An upright 30 mm square tube hangs 396 mm down from the underside of a level aluminium cross bar and carries the rear end of a hood's ridge, which gets pushed sideways by up to 100 N either way. This part steadies it with a diagonal from the upright's side face, 240 mm below the bar, to the bar's underside, 240 mm out from that face. One is fitted to each outdoor machine, 30 a year, and it should catch as little leaf as possible.

A sideways push of 100 N at the foot of a 396 mm hanger becomes 165 N at a point 240 mm down, or 233 N along a 45° diagonal. The push can come from either side, so one stay must work in compression as well as in tension.

Round 6063 bar of 8 mm does this. At 339 mm long with hinged ends it would buckle at about 1.2 kN, five times the load. A round, thin bar also gives leaf no ledge to lie on, and it has no open ends to close.

The bar is sawn from stock, with a 45° mitre at each end. The two cuts are square to each other, so one lies flat on the upright and the other on the bar, ready to weld. No holes or bends are needed.

The model, in CadQuery:

```python
"""Arch stay."""

from math import radians, sin
import cadquery as cq

STAY_REACH = 240
STAY_D = 8


def sind(a):
    return sin(radians(a))


length = STAY_REACH / sind(45)

# side view of the sawn length, with its 45 degree mitres
mitres = (
    cq.Workplane("XZ")
    .polyline([
        (-STAY_D, -STAY_D),
        (STAY_D, STAY_D),
        (STAY_D, length - STAY_D),
        (-STAY_D, length + STAY_D),
    ])
    .close()
    .extrude(STAY_D, both=True)
)

result = (
    cq.Workplane("XY")
    .workplane(offset=-2 * STAY_D)
    .circle(STAY_D / 2)
    .extrude(length + 4 * STAY_D)
    .intersect(mitres)
)
```
